- Carries the soft tread of a ball-throwing wheel at 8,000 rpm. Users change it when the tread is worn.
- Datum: the tread's mid-plane, plus towards the motor.
- Tread: 48 mm outside, 37 mm bore, 20 mm wide, glued on.
- Metal arbor on the motor's shaft: 16 mm across from +9.5 to −3 mm, then an 8 mm nose to −5.8 mm with an M4 thread in its end. Its −3 mm face has two 2.7 mm holes, 6 mm either side of the axis.
- Motor mount's face at +11.5 mm; the heads of the motor's two screws stand out from it to +9.1 mm and reach 15.3 mm from the axis. Inside of the guard at −12 mm.
- Each ball presses on the tread with 13 N. Peak torque 0.05 N m.
- 3,000 a year.

The ball's push should act close to the motor's bearing, so the wheel has to sit over the arbor, not in front of it. The hub is therefore a cup: a 20 mm wide rim, about 2.5 mm thick, with its 3 mm web set off-centre from −6 to −3 mm. The arbor disappears inside the rim. The rim's open end also runs round the heads of the motor's screws, 0.7 mm clear of them, so it can't be made thicker inwards there.

An 8.05 mm hole centres the web on the nose. The nose ends 0.2 mm below the web's outer face, so a washer and one M4 screw clamp the web and not the nose. Two moulded pegs of 2.4 mm enter the arbor's holes and take the torque, about 4 N each. Without them, every start would work on the screw.

ABS is strong enough: at 15.5 m/s the rim's own hoop stress is about 0.25 MPa. It also bonds well to the tread. Moulding keeps the wall even all round, which matters for balance at this speed.

The model, in build123d:

```python
"""Wheel hub."""

import math
from build123d import *

DRAFT = 1.0
SLIGHT = 0.6  # draft on the rim's outside, in degrees
SHAFT_D = 8
WHEEL_W = 20
HUB_D = 37
HUB_WEB = (-6, -3)
DRIVE_PEGS, DRIVE_PEG_D, DRIVE_PEG_L = [(0, -6), (0, 6)], 2.4, 2.5
Z = Vector(0, 0, 1)
ORIGIN = [(0, 0)]


def lean(height, draft=DRAFT):
    return height * math.tan(math.radians(draft))


def peg(d, at, way, length, draft=0):
    plane = Plane(at, x_dir=-Z if abs(Vector(way).Z) < 1e-9 else None, z_dir=way)
    return Solid.make_cone(d / 2, d / 2 - lean(length, draft), length, plane) if draft else Solid.make_cylinder(d / 2, length, plane)


def pegs(d, spots, z0, z1, draft=SLIGHT):
    return [peg(d, (x, y, z0), Z * (z1 - z0), abs(z1 - z0), draft) for x, y in spots]


def cut(shapes):
    add(shapes, mode=Mode.SUBTRACT)


def boss(*sizes, **more):
    add(pegs(*sizes, **more))


def bore(*sizes, **more):
    cut(pegs(*sizes, **more))


(z0, z1), half = HUB_WEB, WHEEL_W / 2
with BuildPart() as hub:
    boss(HUB_D, ORIGIN, -half, half)
    bore(HUB_D - 5, ORIGIN, -half, z0, 20)
    bore(HUB_D - 5, ORIGIN, half, z1, 2)
    bore(SHAFT_D + 0.05, ORIGIN, z0, z1, 0)
    boss(DRIVE_PEG_D, DRIVE_PEGS, z1, z1 + DRIVE_PEG_L, 3)

result = hub.part
```
